- Closes a robot's torso from behind and carries its electronics. 150 a year.
- Datum: the axis of the robot's tool flange, y left, z up. The flange, Ø100, passes through this part.
- Chest plate in front: M4 threads at (±70, ±24).
- Shoulder covers, open behind: out to y ±198, z ±50.
- Belly shell: inside 188 mm wide, down to z −222; screw bosses for 2.9 mm screws at (±87, −65) and (±87, −212).
- Circuit board: M3 at y −28, 72 and z −137, −67. Data hub: M3 at (−35, −184) and (71, −184).
- An M25 conduit fitting at (−58, −133), pulled with up to 50 N; a camera lead in an 8 mm grommet at (−62, −78).
- The part should come off with the torso still on its flange.

All neighbours lie in one plane, so a flat plate does the whole job: 4 mm 5052, laser-cut, tapped in a jig and anodised black.

Its outline is a T. The upper part reaches y ±194 and z ±50 and closes both shoulders. The lower part is 187 mm wide and ends at z −221.5, so it fits inside the belly shell with 0.5 mm to spare.

The flange needs a 102 mm opening. I leave it open at the top as a U. With the belly shell off and its screws and leads undone, the plate then drops down and away while the torso stays bolted to the arm.

4 mm holds eight turns of M3 thread, so board and hub need no nuts. The conduit fitting has a 25.5 mm hole and its own lock nut; its 50 N pull is little for the four M4 screws that hold the plate to the chest plate. The other holes are plain clearance.

The model, in build123d:

```python
"""Torso back. Closes torso and shoulders from behind, and carries the boards"""

from build123d import *

FITTING_HOLE = 25.5  # for the M25 fitting at each end of the conduit
TOOL_D = 100
TORSO_Y = 97
TORSO_TOP = 50
TORSO_BOTTOM = -225
SHELL_T = 3
BACK_T = 4
BACK_SCREWS = [(y, z) for y in (-70, 70) for z in (-24, 24)]
SHELL_SCREWS = [(y, z) for y in (-87, 87) for z in (-65, -212)]
PCB_AT = (22, -102)
PCB_HOLES = (100, 70)
HUB, HUB_AT, GLAND_AT, HEAD_CABLE_AT = (96, 44, 22), (18, -184), (-58, -133), (-62, -78)
CLEAR = {2.5: 2.9, 3: 3.4, 4: 4.5, 5: 5.5, 6: 6.6, 8: 9, 10: 11, 12: 13.5}
CUT = Mode.SUBTRACT
X, Y, Z = Vector(1, 0, 0), Vector(0, 1, 0), Vector(0, 0, 1)
MIDDLE = [(0, 0)]


def corners(w, h):
    return [(x * w / 2, y * h / 2) for x in (-1, 1) for y in (-1, 1)]


def facing(way, at):
    """The plane at that x, y or z which looks along way; spots on it are (y, z), (x, z) or (x, y)."""
    axis = "xyz".index(way[1])
    normal = (X, Y, Z)[axis] * (1 if way[0] == "+" else -1)
    plane = Plane((X, Y, Z)[axis] * at, x_dir=Y if axis == 0 else X, z_dir=normal)
    plane.hand = round(plane.y_dir.dot(Y if axis == 2 else Z))
    return plane


def places(plane, spots):
    return [plane.location * Pos(u, v * getattr(plane, "hand", 1)) for u, v in spots]


def outline(*points):
    """A closed outline; a third number rounds that corner."""
    with BuildSketch() as sketch:
        Polygon(*[p[:2] for p in points], align=None)
        for radius in {p[2] for p in points if len(p) > 2}:
            fillet([sketch.vertices().sort_by_distance((*p[:2], 0))[0] for p in points if p[2:] == (radius,)], radius)
    return sketch.sketch


def pad(sketch, axis, start, end, mode=Mode.ADD):
    """Extrudes a sketch drawn in (y, z), (x, z) or (x, y) along that axis."""
    plane, way = {"x": (Plane.YZ, X), "y": (Plane.XZ, Y), "z": (Plane.XY, Z)}[axis]
    extrude((plane * sketch).moved(Pos(way * min(start, end))), amount=abs(end - start), dir=way, mode=mode)


def holes(plane, spots, d, depth):
    with Locations(*places(plane, spots)):
        Cylinder(d / 2, depth, align=(Align.CENTER, Align.CENTER, Align.MAX), mode=CUT)


PCB_SCREWS = [(PCB_AT[0] + y, PCB_AT[1] + z) for y, z in corners(*PCB_HOLES)]
HUB_SCREWS = [(HUB_AT[0] + s * (HUB[0] / 2 + 5), HUB_AT[1]) for s in (-1, 1)]

wing, side, low = 194, TORSO_Y - SHELL_T - 0.5, TORSO_BOTTOM + SHELL_T + 0.5
half = [(TOOL_D / 2 + 1, TORSO_TOP), (wing, TORSO_TOP, 4), (wing, -TORSO_TOP, 4), (side, -TORSO_TOP), (side, low)]
front = facing("+x", 0)
with BuildPart() as back:
    pad(outline((half[0][0], 0), *half, *[(-p[0], *p[1:]) for p in half[::-1]], (-half[0][0], 0)), "x", -BACK_T, 0)
    holes(front, MIDDLE, TOOL_D + 2, BACK_T)
    holes(front, BACK_SCREWS, CLEAR[4], BACK_T)
    holes(front, SHELL_SCREWS, 3.3, BACK_T)
    holes(front, PCB_SCREWS + HUB_SCREWS, 3, BACK_T)
    holes(front, [GLAND_AT], FITTING_HOLE, BACK_T)
    holes(front, [HEAD_CABLE_AT], 8, BACK_T)

result = back.part
```
